- Closes the underside of a drone's motor pod, lets cooling air in and carries a spray nozzle on some arms.
- Datum: the motor's axis, x outward along the arm; z = 0 on the pod's lower rim.
- Rim: a circle of 35 mm radius, with a hood 43 mm wide that reaches out to 44.5 mm.
- Pod threads: four M3 at 30 mm radius, at 60, 120, 240 and 300° from x.
- Inside, the first 9.8 mm above the rim is free.
- A lamp in the hood must be seen from below.
- Nozzle: flange 40 mm along y and 21 mm wide, bolted from below by two M3 screws at y = ±14. It weighs about 0.1 kg, hangs 290 mm down and gets knocked.
- Air: about 1.7 litres a second, also with the nozzle fitted.
- Spray and dust. 3,000 a year.

The cover has to pass light, take knocks from the nozzle and stand the spray, so it is a moulding of smoked transparent polyamide 12, 2.5 mm thick, that follows the pod's rim. At this number a mould pays. Polycarbonate also passes light and takes knocks, but it is the wrong plastic for the spray: the solvents and wetting agents in many crop sprays crack it where it is under stress, as it is round the nozzle's inserts, and the nozzle could then fall off in flight. Polyamide 12 resists such cracking far better.

The air slots lie outside the nozzle's flange, which reaches 10.5 mm from the middle; the first slot starts at 13.5 mm. Six slots, each 3 mm wide, give about 550 mm², so 1.7 litres a second enters at some 3 m/s. They run across the arm and are short enough to keep a closed rim.

The nozzle's screws would strip plain plastic after a few changes. Two bosses, 8 mm across and 4.5 mm high, take heat-set M3 inserts and use less than half of the free height. The four fixing holes are 3.4 mm. A 1 mm chamfer breaks the lower edge.

The part in FreeCAD (millimetres):

```python
"""Pod cover, of smoked transparent polyamide 12: crop sprays crack polycarbonate."""

import math
import FreeCAD as App
import Part
from FreeCAD import Vector

CLEAR = {3: 3.4, 4: 4.5}  # clearance holes of M3 and M4
DRAFT = 1  # mouldings
CAST_DRAFT = 2  # die castings


def sin(angle):
    return math.sin(math.radians(angle))


def cos(angle):
    return math.cos(math.radians(angle))


def tan(angle):
    return math.tan(math.radians(angle))


POD_D = 71
POD_UNDER = -15
LAMP_R = 45
LAMP_W = 44
COVER_T = 2.5
COVER_SCREW_R = 30
COVER_SCREWS = (60, 120, 240, 300)
AIR_SLOT_W = 3
AIR_SLOTS = ((15, 34), (20.5, 36), (26, 24))
DROP_SCREW_Y = 14


def polar(radius, angle):
    return radius * cos(angle), radius * sin(angle)


COVER_SPOTS = [polar(COVER_SCREW_R, a) for a in COVER_SCREWS]


def slot_wire(x, y, r, z):
    """Slot along Y, with end centres at -y and y and end radius r."""
    a, b = Vector(x + r, -y, z), Vector(x + r, y, z)
    c, d = Vector(x - r, y, z), Vector(x - r, -y, z)
    return Part.Wire([
        Part.LineSegment(a, b).toShape(),
        Part.Arc(b, Vector(x, y + r, z), c).toShape(),
        Part.LineSegment(c, d).toShape(),
        Part.Arc(d, Vector(x, -y - r, z), a).toShape(),
    ])


rim = -POD_UNDER * tan(CAST_DRAFT)
pod_r = POD_D / 2 - rim
lamp_r = LAMP_R - rim
lamp_y = LAMP_W / 2 - rim
pod_x = math.sqrt(pod_r**2 - lamp_y**2)
lamp_x = math.sqrt(lamp_r**2 - lamp_y**2)

# round pod with the lamp's tab on +x
a, b = Vector(pod_x, -lamp_y, 0), Vector(lamp_x, -lamp_y, 0)
c, d = Vector(lamp_x, lamp_y, 0), Vector(pod_x, lamp_y, 0)
outline = Part.Wire([
    Part.LineSegment(a, b).toShape(),
    Part.Arc(b, Vector(lamp_r, 0, 0), c).toShape(),
    Part.LineSegment(c, d).toShape(),
    Part.Arc(d, Vector(-pod_r, 0, 0), a).toShape(),
])
cover = Part.Face(outline).extrude(Vector(0, 0, -COVER_T))
bottom = [e for e in cover.Edges if abs(e.CenterOfMass.z + COVER_T) < 1e-4]
cover = cover.makeChamfer(1, bottom)

cuts = []
slot_r = AIR_SLOT_W / 2
for x, length in AIR_SLOTS:
    y = length / 2 - slot_r
    for side in (x, -x):
        top = slot_wire(side, y, slot_r, 0)
        under = slot_wire(side, y, slot_r + COVER_T * tan(DRAFT), -COVER_T)
        cuts.append(Part.makeLoft([top, under], True, True))

bosses = []
for y in (DROP_SCREW_Y, -DROP_SCREW_Y):
    bosses.append(Part.makeCone(4, 3.9, 4.5, Vector(0, y, 0)))
    cuts.append(Part.makeCone(2.02, 1.97, 5.3, Vector(0, y, -COVER_T)))  # heat-set inserts M3
for x, y in COVER_SPOTS:
    cuts.append(Part.makeCylinder(CLEAR[3] / 2, COVER_T, Vector(x, y, -COVER_T)))

cover = cover.fuse(bosses).removeSplitter()
cover = cover.cut(cuts).removeSplitter()

result = cover
Part.show(result)
```
